At the rear of a milling spindle this part guides the rear bearings' sliding sleeve, carries the 120 mm tool-release cylinder, which pulls rearward with up to 18.8 kN, and joins the machine's hoses and cables, all inside a 202 mm bore. Forward of the housing's rear face, which has a 164 mm bore, the sleeve is 96 mm across to its shoulder at 43 mm and 70 mm across from there to 65; six springs, 8 mm across and 20 long on an 83 mm circle, and 6 bar air press on that shoulder, and a 6 mm pin among them at 90 degrees stops rotation. Ducts at 90 mm radius carry water (36 and 216 degrees, G1/4 hoses), air (60, G1/8) and a probe's leads (0), which meet an encoder's cable here; the motor's lead bundle starts at 60 mm radius, 242 degrees, and its earth wire ends on this part. The motor space breathes through the part, and the 120 kg spindle is lifted by it. Angles run clockwise from the top, seen from the tool; yearly need 300.

Most of the part is round, so it is turned from 42CrMo4, then drilled, milled and ground. Of the 69 mm hub, only the last 13 mm are sized for a close fit in the housing. The rest is 0.5 mm smaller in radius and slides in freely. The flange is turned to 201.6 mm, which leaves 0.2 mm all round: at 202 mm, the same as the bore around the spindle, it would have no clearance and could jam there.

Four M6 screws hold the cylinder to this part, 18.8/4 = 4.7 kN each, under half of the 11.6 kN proof load of class 8.8. Six M8 screws take its pull on to the housing, 18.8/6 = 3.1 kN each, and a recess 2 mm deep centres the cylinder.

The bore steps 4 mm ahead of the sleeve's shoulder. The springs stand in holes in this step, and air enters the gap. A radial slot 6.02 mm wide takes the pin, so it stops rotation without forcing the sleeve off centre.

The ports of the water and air ducts sit straight behind them and need no cross drilling. The motor leads' hole leans 7 degrees outward, because a gland 29 mm across flats at 60 mm radius would hit the cylinder. A box 26 × 40 mm and 16 deep lies over the probe's duct, and an open slot leads the encoder's cable into it.

The model, in build123d:

```python
"""Rear carrier. A close radial slot takes the sleeve's pin, and so keeps the encoder's index.

Z runs rearward from the spindle's tool face; the housing's rear face is at 533.
Angles run from X, the top, clockwise as seen from the tool.
"""

from math import radians, tan
from build123d import *

class Holes:
    """Like holes round the axis, entered from the "front", the "rear" or the "rim"."""
    def __init__(self, way, r, z, angles, d, depth, thread=(), bore=(), aside=0, lean=0):
        self.way, self.r, self.z, self.angles, self.d, self.depth = way, r, z, angles, d, depth
        self.thread = thread  # diameter, pitch, depth
        self.bore = bore  # counterbore or spot face: diameter, depth
        self.aside = aside
        self.lean = lean  # away from the axis


class Pocket:
    """Milled from the rear, with its length along a radius."""
    def __init__(self, r, angle, length, width, corner, floor):
        self.r, self.angle, self.length, self.width, self.corner, self.floor = r, angle, length, width, corner, floor


def spaced(count, first=0):
    return tuple(first + k * 360 / count for k in range(count))


M4 = (4, 0.7)
M6 = (6, 1)
M10 = (10, 1.5)
G1_8, G1_4 = (9.73, 0.907), (13.16, 1.337)
GLAND_M25 = (25, 1.5)
SPIGOT = 0.01
BODY_R = 100.8  # 0.2 clear of the 202 bore around the spindle
CYLINDER_R = 60
CARRIER_Z = 533
BACK_Z = 553
JACKET_R = 82
HUB_Z = 464
LIP_Z = 486
SLEEVE_END = 534
NECK_R = 35
SLEEVE_R = 48
RECESS_Z = 551
ENCODER_ANGLE = 0
DUCT_R = 90
PORT_R = 69
POWER_R = 78
LEADS_R = 62
CABLE_A = 0
WATER_IN_A = 36
WATER_OUT_A = 216
AIR_A = 60
PRELOAD_A = 78
BREATHER_A = 100
POWER_A = 242
WATER_A = (WATER_IN_A, WATER_OUT_A)
SMALL_PLUG = (*M6, 11)
CARRIER_SCREW_R, CARRIER_SCREWS = 92, spaced(6, 24)
TIE_R, TIES = 54.5, spaced(8, 33)  # every other screw only holds the cylinder's cap, so that the cylinder comes off closed
SPRING_R, PIN_A, PIN_SLOT_L, PIN_SLOT_W, PIN_SLOT_CORNER, PIN_SLOT_DEPTH = 41.5, 90, 8, 6.02, 2, 8
LEADS_Z = HUB_Z - 2
LEADS_D = 18
LEADS_LEAN = 7
EARTH_R = 71
EARTH_A = POWER_A + 60
BOX_R, BOX_A, BOX_L, BOX_W, BOX_CORNER, BOX_FLOOR = 80, -9, 26, 40, 5, 537
LID_PITCH = 50
ENCODER_CABLE_D, ENCODER_CABLE_Z, GROMMET_R, GROMMET_D, GROMMET_L, GROMMET_SQUEEZE = 5, 547, 63, 13, 4, 1
BOX_HOLES = {f"lid screw {side}": Holes("rear", BOX_R, BACK_Z, (BOX_A,), 3.3, 10.5, (*M4, 8), aside=side * LID_PITCH / 2) for side in (-1, 1)}
CARRIER_HOLES = {
    "screws": Holes("rear", CARRIER_SCREW_R, BACK_Z, CARRIER_SCREWS, 9, 20, bore=(14, 8.5)),
    "tie screws": Holes("rear", TIE_R, RECESS_Z, TIES[::2], 5, 20.5, (*M6, 17.5)),
    "lifting eyes": Holes("rear", 88, BACK_Z, spaced(2, 125), 8.5, 22, (*M10, 18)),  # for eye bolts DIN 580, from which the whole spindle hangs nose down
    "water ports": Holes("rear", DUCT_R, BACK_Z, WATER_A, 11.8, 16, (*G1_4, 12.5)),
    "water": Holes("rear", DUCT_R, BACK_Z, WATER_A, 7, 20),
    "air port": Holes("rear", DUCT_R, BACK_Z, (AIR_A,), 8.8, 12, (*G1_8, 8.5)),
    "air": Holes("rear", DUCT_R, BACK_Z, (AIR_A,), 5, 20),
    "preload port": Holes("rear", PORT_R, BACK_Z, (PRELOAD_A,), 8.8, 68, (*G1_8, 8.5)),
    "breather port": Holes("rear", PORT_R, BACK_Z, (BREATHER_A,), 8.8, BACK_Z - HUB_Z, (*G1_8, 8.5)),
    "power gland": Holes("rear", POWER_R, BACK_Z, (POWER_A,), 23.5, 12.5, (*GLAND_M25, 10)),
    "power leads": Holes("front", LEADS_R, LEADS_Z, (POWER_A,), LEADS_D, 80, bore=(24, 4), lean=LEADS_LEAN),  # from the end turns toward the gland
    **BOX_HOLES,
    "springs": Holes("rear", SPRING_R, LIP_Z, spaced(6), 8, 14, bore=(8.5, 16)),
    "earth screw": Holes("front", EARTH_R, HUB_Z, (EARTH_A,), 5, 15, (*M6, 12)),
    "probe cable": Holes("front", DUCT_R, CARRIER_Z, (CABLE_A,), 7, 5),
    "cable ways": Holes("rim", BODY_R, 546, (CABLE_A, 14, 114), 5, 55, SMALL_PLUG),  # spare, for optional sensors
    "preload crossing": Holes("rim", JACKET_R - 0.5, 488.5, (PRELOAD_A,), 5, 36, SMALL_PLUG)}
CARRIER_POCKETS = {
    "pin slot": Pocket(SPRING_R, PIN_A, PIN_SLOT_L, PIN_SLOT_W, PIN_SLOT_CORNER, LIP_Z - PIN_SLOT_DEPTH),
    "signal box": Pocket(BOX_R, BOX_A, BOX_L, BOX_W, BOX_CORNER, BOX_FLOOR),
    "cable slot": Pocket(GROMMET_R, ENCODER_ANGLE, 40, 8, 3, ENCODER_CABLE_Z - ENCODER_CABLE_D),
    # The lid squeezes the grommet into it
    "grommet seat": Pocket(GROMMET_R, ENCODER_ANGLE, GROMMET_L + 0.2, GROMMET_D + 3, 2, ENCODER_CABLE_Z - (GROMMET_D - GROMMET_SQUEEZE) / 2)}
CARRIER = ([(JACKET_R - 0.5, HUB_Z, 1), (JACKET_R - 0.5, 518), (JACKET_R - SPIGOT, 520), (JACKET_R - SPIGOT, CARRIER_Z),
            (BODY_R, CARRIER_Z, 0.8), (BODY_R, BACK_Z, 1)],
           [(NECK_R, HUB_Z, 0.5), (NECK_R, LIP_Z - 2), (NECK_R + 0.8, LIP_Z), (SLEEVE_R, LIP_Z), (SLEEVE_R, SLEEVE_END + 2),
            (SLEEVE_R + 1, SLEEVE_END + 5), (SLEEVE_R + 1, RECESS_Z), (CYLINDER_R, RECESS_Z), (CYLINDER_R, BACK_Z, 0.3)])


def places(holes, sink=0):
    """Each mouth of a pattern, with Z pointing out of the metal."""
    out = {"front": Rot(180, 0, 0), "rear": Rot(0, 0, 0), "rim": Rot(0, 90, 0)}[holes.way]
    return [Rot(0, 0, a) * Pos(holes.r, holes.aside, holes.z) * Rot(0, holes.lean, 0) * out * Pos(0, 0, -sink) for a in holes.angles]


def turned(section, grooves=(), patterns=None):
    """Revolves a section with its grooves, then cuts its holes."""
    points = section[0] + section[1][::-1]
    with BuildPart() as part:
        with BuildSketch(Plane.XZ) as half:
            with BuildLine():
                Polyline([p[:2] for p in points], close=True)
            make_face()
            for r, z, size in (p for p in points if len(p) == 3):
                corner = half.vertices().sort_by_distance((r, z))[0]
                chamfer(corner, size) if size > 0 else fillet(corner, -size)
            for g in grooves:
                over = 0.1 if g.mouth > g.floor else -0.1
                with Locations(((g.floor + g.mouth + over) / 2, g.z + g.width / 2)):
                    Rectangle(abs(g.mouth + over - g.floor), g.width, mode=Mode.SUBTRACT)
        revolve(axis=Axis.Z)
        drill(patterns or {})
    return part.part


def drill(patterns):
    """Cuts hole patterns in the part that is being built; blind holes end in the drill's point."""
    down = (Align.CENTER, Align.CENTER, Align.MAX)
    for holes in patterns.values():
        with BuildPart(mode=Mode.PRIVATE) as tool:
            Cylinder(holes.d / 2, holes.depth, align=down)
            with Locations((0, 0, -holes.depth)):
                Cone(0, holes.d / 2, holes.d / 2 * tan(radians(31)), align=down)
            for step in filter(None, (holes.thread, holes.bore)):
                Cylinder(step[0] / 2, step[-1], align=down)
        with Locations(*places(holes)):
            add(tool.part, mode=Mode.SUBTRACT)


with BuildPart() as part:
    add(turned(CARRIER, (), CARRIER_HOLES))
    for pocket in CARRIER_POCKETS.values():
        with BuildSketch(Plane.XY.offset(pocket.floor)):
            with PolarLocations(pocket.r, 1, pocket.angle):
                RectangleRounded(pocket.length, pocket.width, pocket.corner)
        extrude(amount=BACK_Z - pocket.floor, mode=Mode.SUBTRACT)

result = part.part
```
